- Driven wheel of the second reduction, 2.86 : 1, in a conveyor drum's gearbox.
- Positions in mm along its shaft, from the shoulder that the wheel sits against.
- Shaft: 20.02 across, with a circlip at 20. Key 6 x 6 x 16, centred at 10, sunk 3.5 into the shaft.
- Mating pinion: 14 teeth, module 1.25, 15° left hand, profile shift +0.4, axis 34.94 away, teeth from 0 to 20.
- Room: the housing's floor stays below 1, with a 35 bore round the shaft below it. Another wheel's hub starts at 20. The drum's shell passes 28.2 from the shaft's axis.
- Torque 29.5 Nm (2.85 Nm at the motor x 3.625 x 2.857) at 272 rpm, in both directions, for 15,000 hours.
- It runs in oil and should be quiet.
- One a drum, 3,000 a year.

A 14-tooth pinion and 2.86 : 1 ask for 40 teeth. They lean 15° to the right to suit the pinion. A profile shift of -0.4 balances the pinion's +0.4 and keeps the axes 34.94 mm apart.

- **Teeth:** 16 mm wide, inside the pinion's 20 mm, so small errors in axial position do not shorten the contact. At the 25.9 mm pitch radius they carry 29,500 / 25.9 = 1,140 N.
- **Hub:** 20 mm long, which fills the space from shoulder to circlip and passes thrust both ways. Its 32 mm diameter enters the 35 mm bore and leaves 3.2 mm of metal over the keyway.
- **Key:** 2,950 N on about 10 x 2.6 mm is 113 MPa.
- **Bore:** 20 mm, 0.02 tight on the shaft, so reversing does not rock the wheel.

The blank of 20MnCr5 is turned, hobbed and keywayed, then case-hardened: hard flanks for the running hours, a tough core under them. The bore is ground to size last, true to the teeth, because hardening can move it by more than its 0.02 mm grip. The disc is left solid.

The part in build123d (millimetres):

```python
"""Middle wheel. z runs along the shaft from the middle of the hub, which is at 10 in the brief."""

from math import acos, atan, cos, degrees, pi, radians, sin, tan
from typing import NamedTuple
from build123d import *

OUTWARD = (Align.MIN, Align.CENTER)
EDGE = 0.3  # broken edges
PRESSURE_ANGLE = 20
BACKLASH = 0.06


class Gear(NamedTuple):
    module: float
    teeth: int
    helix: float = 0  # positive for a right hand
    shift: float = 0

    @property
    def pitch_d(self):
        return self.module * self.teeth / cos(radians(self.helix))

    @property
    def tip_d(self):
        return self.pitch_d + 2 * self.module * (1 + self.shift)

    @property
    def root_d(self):
        return self.tip_d - 4.5 * self.module

    @property
    def lead(self):
        return pi * self.pitch_d / tan(radians(self.helix))


class Ring(NamedTuple):
    bore: float
    d: float
    width: float


class Key(NamedTuple):
    width: float
    height: float
    length: float
    in_shaft: float
    in_hub: float


def polar(radius, angle):
    return radius * cos(radians(angle)), radius * sin(radians(angle))


OUTPUT_KEY = Key(6, 6, 16, 3.5, 2.8)
MIDDLE_WHEEL = Gear(1.25, 40, 15, -0.4)
WHEEL_W = 20
MIDDLE_FACE = 16
MIDDLE_HUB = Ring(20, 32, WHEEL_W)


def toothed(gear, root_d, tip_d, thinning):
    """The outline of involute teeth, one of them on +x."""
    pressure = atan(tan(radians(PRESSURE_ANGLE)) / cos(radians(gear.helix)))
    base_r = gear.pitch_d / 2 * cos(pressure)
    at_base = (pi / 2 + 2 * gear.shift * tan(radians(PRESSURE_ANGLE))) / gear.teeth - thinning / gear.pitch_d + tan(pressure) - pressure
    first_r = max(base_r, root_d / 2)
    radii = [first_r + (tip_d / 2 - first_r) * k / 4 for k in range(5)]
    flank = [(r, degrees(at_base - tan(acos(base_r / r)) + acos(base_r / r))) for r in radii]
    pitch, foot, top = 360 / gear.teeth, flank[0][1], flank[-1][1]
    with BuildSketch() as outline:
        with BuildLine():
            for middle in (k * pitch for k in range(gear.teeth)):
                for side in (-1, 1):
                    Spline([polar(r, middle + side * half) for r, half in flank])
                    if first_r > root_d / 2:
                        Line(polar(root_d / 2, middle + side * foot), polar(first_r, middle + side * foot))
                CenterArc((0, 0), tip_d / 2, middle - top, 2 * top)
                CenterArc((0, 0), root_d / 2, middle + foot, pitch - 2 * foot)
        make_face()
    return outline.face()


def teeth(gear, middle, width):
    """A hobbed rim; a tooth stands on +x at the middle of its face."""
    outline, start = toothed(gear, gear.root_d, gear.tip_d, BACKLASH), Pos(0, 0, middle - width / 2)
    if not gear.helix:
        return start * Solid.extrude(outline, (0, 0, width))
    twist = 360 * width / gear.lead
    return start * Rot(Z=-twist / 2) * Solid.extrude_linear_with_rotation(outline, (0, 0, 0), (0, 0, width), twist)


def keyed_bore(key, d, start, end, turn=0):
    with BuildPart() as bore:
        with BuildSketch(Plane.XY.offset(start)):
            Circle(d / 2)
            Rectangle(d / 2 + key.in_hub, key.width, turn, align=OUTWARD)
        extrude(amount=end - start)
    return bore.part


gear = MIDDLE_WHEEL
face = MIDDLE_FACE
hub = MIDDLE_HUB
key = OUTPUT_KEY

with BuildPart() as part:
    Cylinder(hub.d / 2, hub.width)
    Hole(hub.bore / 2)
    chamfer(part.edges().filter_by(GeomType.CIRCLE), EDGE)
    add(teeth(gear, 0, face))
    add(keyed_bore(key, hub.bore, -hub.width, hub.width), mode=Mode.SUBTRACT)

result = part.part
```
